When a slow factory cart runs into something, a bar across its end is pushed in and stops it. Needed: the straight middle length of that bar, 20 a year.

Measure along the bar from its middle, and outward from the cart's end panel.

- Touching face at 140, centred 97 above the floor. It moves in by 70 and must not reach the panel.
- Height: at least 50 above the floor, and below a ledge at 147.
- Two sprung sockets, 49 in diameter, enter from behind at ±1,000 and bear on the inside of the touching wall. Each is held by two M6 screws, 17 above and below its axis.
- At ±1,374 on the touching face, wings of the same section carry on, swept back 45 degrees.
- The springs push with 102 N together at rest and 182 N fully in. The switches act after 3 mm.
- Someone may stand on it: 1 kN.

The bar has to be light and still pass a touch in the middle to both switches. Rectangular steel tube of 63.5 x 88.9 with 1.6 walls does both. It weighs about 10 kg, and 182 N at mid-span bends it by 0.4 mm, far less than the switches' 3. A person in the middle gives about 40 MPa.

Its 63.5 depth leaves 6.5 to the panel when the bar is fully in. Its height runs from 52.5 to 141.5 above the floor, inside the room given.

The tube is sawn with 22.5 degree mitres, half the wings' sweep, so that both sections meet edge to edge. The rear wall has a 50 hole at each socket. The touching wall has only two 6.6 holes there, for the screws. All are drilled in a jig.

The model, in CadQuery:

```python
"""Touch bar. The origin lies on the tube's axis, midway along it: 108.25 out from the end panel and 97 above the floor."""

import math
import cadquery as cq

BAR_H = 88.9
BAR_W = 63.5
BAR_WALL = 1.6
BAR_HALF = 1374
BAR_MITRE = 22.5
GUIDE_X = 1000
BAR_SOCKET_D = 49
BAR_SCREW_Z = 17
BOTH = (1, -1)


def box_section(width, height, wall, length):
    """A rounded box tube along z, centred on the origin."""
    outer = cq.Workplane("XY").box(width, height, length).edges("|Z").fillet(2 * wall)
    inner = cq.Workplane("XY").box(width - 2 * wall, height - 2 * wall, length).edges("|Z").fillet(wall)
    return outer.cut(inner)


def mitred_bar(half, mitre):
    """A length of the bar's tube along z; x points to the body, and half the length is measured on the outer face."""
    reach = BAR_W * math.tan(math.radians(mitre))
    plan = (
        cq.Workplane("XZ")
        .polyline([(-BAR_W / 2, -half), (BAR_W / 2, -half + reach), (BAR_W / 2, half - reach), (-BAR_W / 2, half)])
        .close()
        .extrude(BAR_H, both=True)
    )
    return box_section(BAR_W, BAR_H, BAR_WALL, 2 * half + BAR_W).intersect(plan)


sockets = (
    cq.Workplane("YZ")
    .pushPoints([(0, s * GUIDE_X) for s in BOTH])
    .circle((BAR_SOCKET_D + 1) / 2)
    .extrude(BAR_W)
)
screws = (
    cq.Workplane("YZ")
    .pushPoints([(v * BAR_SCREW_Z, s * GUIDE_X) for s in BOTH for v in BOTH])
    .circle(6.6 / 2)
    .extrude(-BAR_W)
)

result = mitred_bar(BAR_HALF, BAR_MITRE).cut(sockets).cut(screws)
```
